This part closes the channel-shaped backbone of an indoor robot, carries its electrical units and takes rear collisions, 600 N forward at y = 558 and 14 mm below its top; x runs from the centreline, y back from 38 mm ahead of the front axle, and 200 are needed a year. M5 screws pass at (±23, 31), (±23, 45), (±76, 244) and (±76, 518), M4 post screws at (±37.5, 59), (±76, 144), (±76, 362) and (±76, 496); a 36 x 65 servo passes through at y = 115.5, on M4 at (±10, 78) and (±10, 153), and units sit on M3 at x = 86 (y 168.5, 231.5), 87 (257.5, 346.5), 85 (376.5, 481.5), −86 (159.5, 232.5, 381.5, 462.5) and −78 (269.5, 334.5). Ahead of y = 95 the suspension needs all beyond x = ±50, and hands must reach plugs below at y = 258 to 316 and 380 to 514.

One sheet can be both lid and rear bumper, so I cut it by laser from 4 mm S235 and fold its tail down. The lip is 28 mm deep and 204 wide, with an inside radius of 5. A push of 600 N at its middle acts 12 mm below the sheet's own middle. A narrow obstacle loads only some 24 mm of the fold, twice that lever: 600 × 12 / (24 × 4² / 6) = 113 MPa, under half of S235's yield strength of 235 MPa.

The servo and the units screw straight into the sheet. Four millimetres gives M4 more than five turns and M3 eight, so no nuts are needed under them. The M5 and post holes are clearance holes.

At the front the plate narrows to 100 mm to leave the suspension its room. The servo's opening, 37.5 x 66.5, still leaves 31 mm of sheet on each side there. Two windows, 68 mm wide with 8 mm corners, open the way to the plugs. The rear one, 134 mm long, lets a hand through; the front one, 58 mm long, lets only fingers through, but its plugs end 14 and 19 mm under the sheet.

CAD program (FreeCAD, mm):

```python
"""Chassis plate. Closes the hull, carries the power units, and ends in the rear bumper; z = 0 is its underside."""

import math

import FreeCAD as App
import Part
from FreeCAD import Vector

LEFT, RIGHT = 1, -1
SIDES = (LEFT, RIGHT)
CLEAR = {3: 3.4, 4: 4.5, 5: 5.5, 6: 6.6, 8: 8.2}  # clearance holes


def both(points):
    """The points, and their mirror images on the right side."""
    return [(s * x, y) for x, y in points for s in SIDES]


def shifted(points, x=0, y=0):
    return [(px + x, py + y) for px, py in points]


FRONT_Y = 38
SERVO_Y = 98
SERVO_BODY = (36, -15, 50)
SERVO_HOLES = both([(10, -20), (10, 55)])  # M4 in this plate; the holes in the servo's ears are 5 across, so that it can be centred before its screws are tightened
PLATE_Z, PLATE_T, PLATE_HALF = 144, 4, 102  # top face
PLATE_FRONT, PLATE_SHOULDER, FRAME_REAR = 20, (103, 125), 530
TAIL_Y, TAIL_H = 558, 28  # the plate's end is folded down as the rear bumper
WINDOWS, WINDOW_W = ((258, 316), (380, 514)), 68  # over the plugs in the hull
HULL_R = 5
HULL_HALF = 50
FLANGE_SCREWS = both([(76, 244), (76, 518)])  # the posts' screws hold the plate too
BULKHEAD_SCREWS = both([(23, FRONT_Y - 7), (23, FRONT_Y + 7)])
MID_POSTS = both([(76, 144)])
FRONT_POSTS, BOX_POSTS = both([(37.5, 59)]), both([(76, 362), (76, 496)])  # the front pair comes off with the deck
POSTS = FRONT_POSTS + MID_POSTS + BOX_POSTS
UNITS = {
    "Branch fuse block": (RIGHT, 196, (64, 28, 20)),
    "Converter": (RIGHT, 302, (56, 44, 24)),
    "Fuse block": (RIGHT, 422, (72, 28, 20)),
    "Lidar junction": (LEFT, 200, (54, 28, 20)),
    "USB hub": (LEFT, 302, (80, 26, 16)),
    "Stop relay": (LEFT, 429, (96, 30, 22)),
}
EAR_L = 9
UNIT_EDGE = 2


def unit_at(name):
    """The sockets face the unit's own +y."""
    s, y, (_, depth, _) = UNITS[name]
    return App.Placement(Vector(s * (PLATE_HALF - UNIT_EDGE - depth / 2), y, PLATE_Z), App.Rotation(Vector(0, 0, 1), s * 90))


def ear_screws(name):
    return [(s * (UNITS[name][2][0] + EAR_L) / 2, 0) for s in SIDES]


PLATE_UNIT_SCREWS = [tuple(unit_at(name).multVec(Vector(*at, 0)))[:2] for name in UNITS for at in ear_screws(name)]


def rounded(corners):
    """An outline through (x, y) and (x, y, radius) corners."""
    points = [Vector(c[0], c[1], 0) for c in corners]
    bends = []
    for i, corner in enumerate(corners):
        point = points[i]
        if len(corner) == 2:
            bends.append((point,))
            continue
        radius = corner[2]
        before = (points[i - 1] - point).normalize()
        after = (points[(i + 1) % len(points)] - point).normalize()
        half = before.getAngle(after) / 2
        trim = radius / math.tan(half)
        middle = point + (before + after).normalize() * (radius / math.sin(half) - radius)
        bends.append((point + before * trim, middle, point + after * trim))
    edges = []
    for bend, following in zip(bends, bends[1:] + bends[:1]):
        if len(bend) == 3:
            edges.append(Part.Arc(*bend).toShape())
        edges.append(Part.LineSegment(bend[-1], following[0]).toShape())
    return Part.Face(Part.Wire(edges))


def window(width, front, rear, radius):
    """A cutter for a rounded opening, centred on x = 0."""
    x = width / 2
    face = rounded([(-x, front, radius), (x, front, radius), (x, rear, radius), (-x, rear, radius)])
    return face.extrude(Vector(0, 0, PLATE_T))


def circles(points, diameter):
    return [Part.makeCylinder(diameter / 2, PLATE_T, Vector(x, y, 0)) for x, y in points]


left = [(HULL_HALF, PLATE_FRONT, 3), (HULL_HALF, PLATE_SHOULDER[0], 10), (PLATE_HALF, PLATE_SHOULDER[1], 10), (PLATE_HALF, FRAME_REAR)]
plate = rounded(left + [(-x, *rest) for x, *rest in reversed(left)]).extrude(Vector(0, 0, PLATE_T))

cutters = [window(SERVO_BODY[0] + 1.5, SERVO_Y + SERVO_BODY[1] - 0.75, SERVO_Y + SERVO_BODY[2] + 0.75, 2)]
for front, rear in WINDOWS:
    cutters.append(window(WINDOW_W, front, rear, 8))
for points, d in ((POSTS, CLEAR[4]), (FLANGE_SCREWS + BULKHEAD_SCREWS, CLEAR[5]), (shifted(SERVO_HOLES, y=SERVO_Y), 4), (PLATE_UNIT_SCREWS, 3)):
    cutters += circles(points, d)
plate = plate.cut(cutters)

# The bumper's section, with x along the plate's y and y along its z
tail = rounded([
    (FRAME_REAR, 0),
    (TAIL_Y - PLATE_T, 0, HULL_R),
    (TAIL_Y - PLATE_T, PLATE_T - TAIL_H),
    (TAIL_Y, PLATE_T - TAIL_H),
    (TAIL_Y, PLATE_T, HULL_R + PLATE_T),
    (FRAME_REAR, PLATE_T),
])
tail.Placement = App.Placement(Vector(-PLATE_HALF, 0, 0), App.Rotation(Vector(1, 1, 1), 120))
plate = plate.fuse(tail.extrude(Vector(2 * PLATE_HALF, 0, 0))).removeSplitter()

# The bumper's lower corners
corners = [
    e for e in plate.Edges
    if abs(e.CenterOfMass.z - (PLATE_T - TAIL_H)) < 0.01 and abs(abs(e.CenterOfMass.x) - PLATE_HALF) < 0.01
]
result = plate.makeFillet(5, corners)
Part.show(result)
```
